This link leads from a diver's powered shoulder joint round the back of the right shoulder to the upper arm's pivot.

Datum: the upright swing axis; x along the incoming tube, y toward the arm, z up.

- Tube: 15.96 mm outside, ending at x = 68, with 4.2 mm cross holes along z at x = 52 and 62.
- Pivot pin: 8 mm across flats, with a 19 mm collar. The collar's seat must be adjustable from (106, 28) to (143, 65), facing 45° back toward the arm.
- The pin's washer has two 1.8 mm studs, 7 mm above and below it, that must lock each setting.
- A stop sleeve, 8 × 20 mm on an M4 screw, stands at (160.5, 84.4, 21) on a face parallel to the seat.
- 18 N m in any direction, no play.
- Sea water; 20 a year.

The seat lies at 45° to the tube, so the link turns by 45° on a 36 mm radius and then runs straight for 100 mm. A slot 8.2 mm wide in that run guides the pin's flats over 52 mm of travel. Nine pairs of 2 mm holes, 6.5 mm apart, take the washer's studs.

The bar is 30 mm high and 18 thick. Beside slot and holes 17.8 mm of height remains: 18 N m / (17.8 × 18² / 6) = 19 MPa, so 6061-T6 is ample.

At the tube the link thickens to 24 mm round a 16 mm socket. A 1.6 mm slit lets the two cross bolts clamp the tube without play. The far end is a 21 mm thick block that rises 11 mm above the bar as an ear, because the stop sits higher than the bar's top edge.

At 20 a year it is milled from plate; the socket is drilled and reamed in a jig.

CAD program (OpenSCAD, mm):

```openscad
/* Right curved link. Carries the pitch axis round the back of the shoulder; the slot sets the diver's width. The socket is slit, so that its bolts clamp the tube.

Drawn from the start of its straight run, with x along the run and z up: that origin lies at (101.5, 10.5, 0) from the swing axis, and x is turned by 45 degrees from the tube toward the arm. */

$fn = 96;

TUBE_HOLE = 4.2;  // locates on its M4 bolt
LINK_TUBE_D = 16;
TUBE_BOLTS = [52, 62];
SLIT_W = 1.6;
SOCKET_SLIT = 22;
SOCKET_X = [46, 68];
SOCKET_DEPTH = 22;
SOCKET_T = 24;
LINK_H = 30;
LINK_T = 18;
BEND_X = 76;
BEND_R = 36;
BEND_ANGLE = 45;
LINK_RUN = 100;
END_BLOCK = [12, 1.5];
EAR_H = 11;
PITCH_STOP_Z = 21;
PITCH_STOP_D = 4;
SLOT_W = 8.2;
LINK_SLOT = [16, 68];
INDEX_D = 2;
INDEX_PITCH = 6.5;
INDEX_ROW = 7;
JOURNAL_D = 12;

END_HALF = LINK_T / 2 + END_BLOCK[1];
PITCH_STOP_X = LINK_RUN - END_BLOCK[0] / 2;
half = LINK_T / 2;
block = LINK_RUN - END_BLOCK[0];
flare_r = 6;
eps = 0.01;

function arc(centre, r, from, to, steps = 24) =
    [for (i = [0 : steps]) let (a = from + (to - from) * i / steps) centre + r * [cos(a), sin(a)]];

// A point given from the swing axis, x along the tube
function socket(x, y) =
    let (dx = x - BEND_X, dy = y - BEND_R)
    [dx * cos(BEND_ANGLE) + dy * sin(BEND_ANGLE),
     BEND_R - dx * sin(BEND_ANGLE) + dy * cos(BEND_ANGLE)];

// The straight run's edge, which flares to the end block
function flare() =
    let (a = atan2(END_BLOCK[1], 3), t = flare_r * tan(a / 2))
    concat(
        arc([block - 5 - t, half + flare_r], flare_r, -90, -90 + a),
        arc([block - 2 + t, END_HALF - flare_r], flare_r, 90 + a, 90),
        [[PITCH_STOP_X, END_HALF]]
    );

// One edge of the link, from the socket's mouth to the end block
function edge(k) = concat(
    [for (x = SOCKET_X) socket(x, k * SOCKET_T / 2)],
    arc([0, BEND_R], BEND_R - k * half, -90 - BEND_ANGLE, -90),
    [for (p = flare()) [p[0], k * p[1]]]
);

function reversed(points) = [for (i = [len(points) - 1 : -1 : 0]) points[i]];

module at_socket(x) {
    translate([0, BEND_R, 0])
        rotate(-BEND_ANGLE)
            translate([x - BEND_X, -BEND_R, 0])
                children();
}

module slot(length, width) {
    hull()
        for (k = [-1, 1])
            translate([k * (length - width) / 2, 0])
                circle(d = width);
}

// A drilled hole going up from z = 0
module blind_hole(d, depth, point = 140) {
    rotate_extrude()
        polygon([[0, -eps], [d / 2, -eps], [d / 2, depth], [0, depth + d / 2 / tan(point / 2)]]);
}

module body() {
    linear_extrude(LINK_H, center = true)
        polygon(concat(edge(-1), reversed(edge(1))));

    // end block, which rises to an ear for the stop
    translate([PITCH_STOP_X, 0, -LINK_H / 2])
        linear_extrude(LINK_H + EAR_H)
            offset(r = 2)
                square([END_BLOCK[0] - 4, 2 * END_HALF - 4], center = true);
}

module run_holes() {
    rotate([90, 0, 0])
        linear_extrude(2 * LINK_T, center = true) {
            translate([(LINK_SLOT[0] + LINK_SLOT[1]) / 2, 0])
                slot(LINK_SLOT[1] - LINK_SLOT[0] + JOURNAL_D + 4, SLOT_W);
            for (k = [0 : round((LINK_SLOT[1] - LINK_SLOT[0]) / INDEX_PITCH)], row = [-INDEX_ROW, INDEX_ROW])
                translate([LINK_SLOT[0] + k * INDEX_PITCH, row])
                    circle(d = INDEX_D);
            translate([PITCH_STOP_X, PITCH_STOP_Z])
                circle(d = PITCH_STOP_D);
        }
}

module socket_holes() {
    at_socket(SOCKET_X[0]) {
        cube([2 * SOCKET_SLIT, 2 * SOCKET_T, SLIT_W], center = true);
        rotate([0, 90, 0])
            blind_hole(LINK_TUBE_D, SOCKET_DEPTH + 1, point = 118);
    }
    for (x = TUBE_BOLTS)
        at_socket(x)
            cylinder(d = TUBE_HOLE, h = LINK_H + 2, center = true);
}

difference() {
    body();
    run_holes();
    socket_holes();
}
```
